Our camera pod swivels in a fork between two pins. This is the left one, and the camera's wires go through it. 150 a year.

Measure outward from the pod's middle. The pod's lid has a bearing with a 12 mm bore at 17 to 21, then a 13.1 mm bore from 21.3 to 25 that must seal on the pin while turning. The fork's cheek is 4 thick, from 25.5 to 29.5, with a 13 mm hole that must be sealed too. Outside it is a dry pocket, 15.8 wide, its end wall 7.9 from the axis, with 4.2 mm corners. A cover closes the pocket at 33.

The pin goes in from the pocket, over the lead, whose plug measures 2.4 x 5.4 mm. The wires then run along the pocket. The pin must not turn or come out. The pod weighs under 0.5 kg; outside there may be 10 m of water.

The load is tiny, so the wires and the two seals set the shape. A 7 mm bore lets the plug through, as its diagonal is 5.9. I turn the pin in 303 stainless, which resists the water between pod and fork.

The tip is 11.98 mm for the bearing, the rest 12.96 for the cheek. One groove at 22 to 24 holds a 10.5 x 1.5 O-ring, which the turning lid runs on. A second at 27.3 holds an 11 x 1 ring that seals the cheek. Both are squeezed 20%, and at least 1.85 mm of wall is left under them.

There is no room for screws in the pocket. So the head is milled 15.7 mm square with rounded corners, and the pocket's walls stop it turning. It ends 0.05 mm under the cover, which keeps it in. A slot in the head, 5.8 wide and 2.6 deep, lets the wires out sideways.

CAD program (build123d, mm):

```python
"""Swivel cable pin."""

from build123d import *

CHEEK_X = 33
POCKET_X = 29.5
POCKET = (52.8, 15.8, 4.2)
PIN_GROOVE = 27.3


def section(*corners, plane=Plane.XZ):
    """A closed outline through (radius, z) corners; a third number chamfers that corner."""
    points = []
    for k, corner in enumerate(corners):
        here = Vector(*corner[:2])
        if len(corner) == 2:
            points.append(here)
        else:
            points += [here + (Vector(*near[:2]) - here).normalized() * corner[2] for near in (corners[k - 1], corners[(k + 1) % len(corners)])]
    return Face(Wire.make_polygon([plane.from_local_coords(p) for p in points]))


def span(x, y, z, mode=Mode.ADD):
    """A block between three pairs of coordinates."""
    with Locations((sum(x) / 2, sum(y) / 2, sum(z) / 2)):
        Box(abs(x[1] - x[0]), abs(y[1] - y[0]), abs(z[1] - z[0]), mode=mode)


SWIVEL_LAND = [(6.48, 21, 0.2), (6.48, 22), (5.35, 22), (5.35, 24), (6.48, 24)]  # the same on both pins, for a 10.5 x 1.5 O-ring

# The camera's plug passes through it; the pocket's walls keep its head from turning, and the cover holds it in
top, side = CHEEK_X - 0.05, POCKET[1] - 0.1
groove = [(6.48, PIN_GROOVE - 0.65), (5.7, PIN_GROOVE - 0.65), (5.7, PIN_GROOVE + 0.65), (6.48, PIN_GROOVE + 0.65)]  # 11 x 1 O-ring
with BuildPart() as pin:
    revolve(section((3.5, 17, 0.5), (5.99, 17, 0.4), (5.99, 21), *SWIVEL_LAND, *groove, (6.48, POCKET_X), (9, POCKET_X), (9, top), (3.5, top)), Axis.Z)
    with BuildSketch():
        RectangleRounded(side, side, 5)
    extrude(amount=top, mode=Mode.INTERSECT)
    span((0, 9), (-2.9, 2.9), (top - 2.6, top), Mode.SUBTRACT)  # the wires leave by this slot

result = pin.part
```
